A small brushed motor drives the first stage of a toy's gearbox through this part.

All heights are from the motor's front face. The shaft is 2 mm across, knurled at its end, and stands out 9 mm. The gearbox floor covers the first 1.6 mm. The mating wheel is acetal with 45 teeth, module 0.5, 20° pressure angle and a profile shift of −0.45. It lies between 3.1 and 5.6 mm, at a centre distance of 13.75 mm, and must turn 4.5 times slower than the motor.

The motor runs at up to 9,400 rpm and stalls at 2.7 mN m. The mesh is greased and should be quiet. We need 50,000 a year, put on without glue or a key.

The ratio of 4.5 to a 45-tooth wheel gives 10 teeth. A 20° gear with so few teeth is undercut unless it is shifted outward by about 0.42 of a module. I use 0.45, which also matches the wheel and keeps the centre distance. The teeth are 0.04 mm thinner than nominal, for backlash.

I mould it in nylon. It runs well and quietly on the acetal wheel, and it is tough enough for a press fit. At stall the teeth carry only 2.7 / 2.5 = 1.1 N.

The bore is 1.95 mm on a 2 mm shaft, and the knurl helps it to grip. About 1 mm of nylon is left between bore and tooth root. Both mouths are chamfered, so the pinion goes on either way up.

It is 5 mm long and starts 0.5 mm above the floor. That covers the wheel's 2.5 mm face with at least 1 mm to spare at each end.

The model, in CadQuery:

```python
"""Pinion. Its lower end is at z = 0, which is 2.1 mm above the motor's front face."""

import math
import cadquery as cq


def sin(degrees):
    return math.sin(math.radians(degrees))


def cos(degrees):
    return math.cos(math.radians(degrees))


def tan(degrees):
    return math.tan(math.radians(degrees))


def polar(radius, degrees, about=(0, 0)):
    return about[0] + radius * cos(degrees), about[1] + radius * sin(degrees)


MODULE = 0.5
PRESSURE_ANGLE = 20
PINION_TEETH = 10
SHIFT, THINNING = 0.45, 0.04
PINION_DEPTHS = (0.9, 1.45)  # addendum and dedendum, in modules
PINION_L = 5
PINION_BORE = 1.95
LEAD_IN = 0.3


def gear_outline(teeth):
    """Involute teeth, one of them on +x; the pinions are shifted outward."""
    addendum, dedendum = PINION_DEPTHS
    pitch = MODULE * teeth / 2
    base, root, tip = pitch * cos(PRESSURE_ANGLE), pitch - MODULE * (dedendum - SHIFT), pitch + MODULE * (addendum + SHIFT)

    def involute(r):
        angle = math.acos(base / r)
        return math.degrees(math.tan(angle) - angle)

    half = math.degrees((MODULE * (math.pi / 2 + 2 * SHIFT * tan(PRESSURE_ANGLE)) - THINNING) / (2 * pitch)) + involute(pitch)
    flank = [(r, half - involute(r)) for r in (base + (tip - base) * (k / 4) ** 2 for k in range(5))]
    step = 360 / teeth
    outline = cq.Workplane("XY").moveTo(*polar(root, -half))
    for k in range(teeth):
        middle = k * step
        outline = (
            outline.lineTo(*polar(base, middle - half))
            .spline([polar(r, middle - angle) for r, angle in flank[1:]], includeCurrent=True)
            .threePointArc(polar(tip, middle), polar(tip, middle + flank[-1][1]))
            .spline([polar(r, middle + angle) for r, angle in flank[-2::-1]], includeCurrent=True)
            .lineTo(*polar(root, middle + half))
            .threePointArc(polar(root, middle + step / 2), polar(root, middle + step - half))
        )
    return outline.close()


result = (
    gear_outline(PINION_TEETH)
    .extrude(PINION_L)
    .faces(">Z")
    .workplane(origin=(0, 0, PINION_L))
    .hole(PINION_BORE)
    # Chamfers both mouths of the bore
    .edges("%CIRCLE")
    .edges(cq.selectors.RadiusNthSelector(0))
    .chamfer(LEAD_IN)
)
```
